Upright side of a small tracked robot; 2,000 a year, both hands. Coordinates are (x rearward from mid-length, height above underside), mm.

- Four wheel arms pivot on M4 screws at x ±19.75 and ±59.25, height 8, against 12 mm thrust faces.
- Each arm carries a 5 mm stop sleeve, 13.5 above its pivot, swinging rearward 30° (front arm) or 20°.
- M3 spring screws: 25 ahead of and 20.5 above each pivot.
- Motor at (108.5, 30): 10 mm boss, M3 screws 26 apart, level.
- Idler's M4 screw: (−121.5, 30), adjustable 6 lengthwise.
- Floor tabs, 35 × 2, at the underside: x −70.5, 7.5, 85.5. Bracket M3 screws: (−100.5, 15.5), (43.5, 15.5).
- End walls, 2 thick. Front: inner face from (−133.5, 17) at 105°, tabs 6–18 and 29–41 along it. Rear: (131, 6), 80°, tabs 10–24 and 40–57.
- The track outside reaches height 69; keep wiring off it.
- Load: 24 N per wheel, 24 outboard.

Nearly every neighbour is located by this plate, so its openings should be cut in one setting. I choose laser-cut 2 mm 6061-T6, anodised black. Only the four M3 spring holes are drilled and tapped afterwards, in a jig. They go right through, so the same plate serves either side.

A wheel puts 24 × 24 = 576 N·mm into its pivot. A strip as wide as the thrust face, less the 4.2 mm hole, sees 576 / (7.8 × 2² / 6) = 111 MPa, under half of yield.

Curved slots 5.6 mm wide guide the 5 mm sleeves, and their ends stop the arms. The idler slot is 4.3 mm wide with 6 mm between end centres. Wall slots are 0.3 mm larger than the tabs each way; the floor notches are open below.

The top edge is at 73 mm, 4 mm above the track, so wires stay inside. Three long slots sit below it.

CAD program (build123d, mm):

```python
"""Side plate."""

from math import cos, degrees, radians, sin
from build123d import *

T = 2  # all aluminium plates, arms and discs
M3 = 3
M3_CLEAR = 3.4
M4_CLEAR = 4.3
PIVOT_HOLE = 4.2
ARMS, ARM_PITCH = 4, 39.5
ARM_SHORT = 13.5
ARM_TRAVEL = (30, 20, 20, 20)  # from the front; a following wheel would meet the one ahead at 21.6 degrees, so its slot ends 1.6 degrees sooner
ANCHOR = (-25, 20.5)  # the spring's fixed screw, from the pivot
STOP_D = 5
STOP_PLAY = 0.6
PIVOT_UP = 8  # above the hull's underside
PIVOT_X = [(k - (ARMS - 1) / 2) * ARM_PITCH for k in range(ARMS)]
HULL_H = 73
TOP_HALF, TOP_CORNER, BULGE, KNEE, KEEL_HALF = 154, 1.5, (156.7, 57), (153, 37), 130
SIDE_SLOTS, SIDE_SLOT_UP, SIDE_SLOT_W = ((-103, -58), (-18.5, 21.5), (54.5, 94.5)), 58, 4
AXIS_UP, SPROCKET_X, IDLER_SLOT_X, IDLER_ADJUST = 30, 108.5, -121.5, 6
TAB_PLAY = 0.3
FLOOR_TABS = (-70.5, 7.5, 85.5)
FLOOR_TAB_L = 35
FRONT = ((-133.5, 17), 105, 48, ((6, 18), (29, 41)))
REAR = ((131, 6), 80, 68, ((10, 24), (40, 57)))
BRACKET_X = (-100.5, 43.5)
BRACKET_SCREW = 13.5
MOTOR_BOSS_D = 10
MOTOR_HOLES = 26


def polar(r, angle, about=(0, 0)):
    return about[0] + r * cos(radians(angle)), about[1] + r * sin(radians(angle))


def end_plate_point(plate, along, out):
    """A point of an end plate in the side plate's outline: along it from its foot, and outward from its inner face."""
    foot, angle = plate[:2]
    return polar(out, angle + (90 if angle > 90 else -90), polar(along, angle, foot))


ANCHOR_TAPS = [(x + ANCHOR[0], PIVOT_UP + ANCHOR[1]) for x in PIVOT_X]

with BuildPart() as plate:
    with BuildSketch() as outline:
        with BuildLine():
            Polyline((0, 0), (KEEL_HALF, 0), KNEE)
            ThreePointArc(KNEE, BULGE, (TOP_HALF, HULL_H))
            Line((TOP_HALF, HULL_H), (0, HULL_H))
            mirror(about=Plane.YZ)
        make_face()
        fillet(outline.vertices().group_by(Axis.Y)[-1].filter_by(lambda corner: abs(corner.X) > KEEL_HALF), TOP_CORNER)
        with Locations([(x, 0) for x in FLOOR_TABS]):
            Rectangle(FLOOR_TAB_L + 2 * TAB_PLAY, 2 * T, mode=Mode.SUBTRACT)
        for end in (FRONT, REAR):
            for start, stop in end[3]:
                with Locations(end_plate_point(end, (start + stop) / 2, T / 2)):
                    Rectangle(stop - start + TAB_PLAY, T + TAB_PLAY, rotation=end[1], mode=Mode.SUBTRACT)
        for start, stop in SIDE_SLOTS:
            with Locations(((start + stop) / 2, SIDE_SLOT_UP)):
                SlotOverall(stop - start, SIDE_SLOT_W, mode=Mode.SUBTRACT)
        # The stop sleeves run in these slots, whose ends stop the arms
        spare = degrees(STOP_PLAY / 2 / ARM_SHORT)
        for x, travel in zip(PIVOT_X, ARM_TRAVEL):
            with BuildLine(mode=Mode.PRIVATE) as swing:
                CenterArc((0, 0), ARM_SHORT, 90 - travel + spare, travel - 2 * spare)
            with Locations((x, PIVOT_UP)):
                SlotArc(swing.edge(), STOP_D + STOP_PLAY, mode=Mode.SUBTRACT)
                Circle(PIVOT_HOLE / 2, mode=Mode.SUBTRACT)
        with Locations((IDLER_SLOT_X, AXIS_UP)):
            SlotCenterToCenter(IDLER_ADJUST, M4_CLEAR, mode=Mode.SUBTRACT)  # takes up more than one link's length of track
        with Locations((SPROCKET_X, AXIS_UP)):
            Circle(MOTOR_BOSS_D / 2 + 0.15, mode=Mode.SUBTRACT)
            with GridLocations(MOTOR_HOLES, 0, 2, 1):
                Circle(M3_CLEAR / 2, mode=Mode.SUBTRACT)
        with Locations([(x, T + BRACKET_SCREW) for x in BRACKET_X]):
            Circle(M3_CLEAR / 2, mode=Mode.SUBTRACT)
    extrude(amount=T)
    with Locations(ANCHOR_TAPS):
        Hole(M3 / 2)

result = plate.part
```
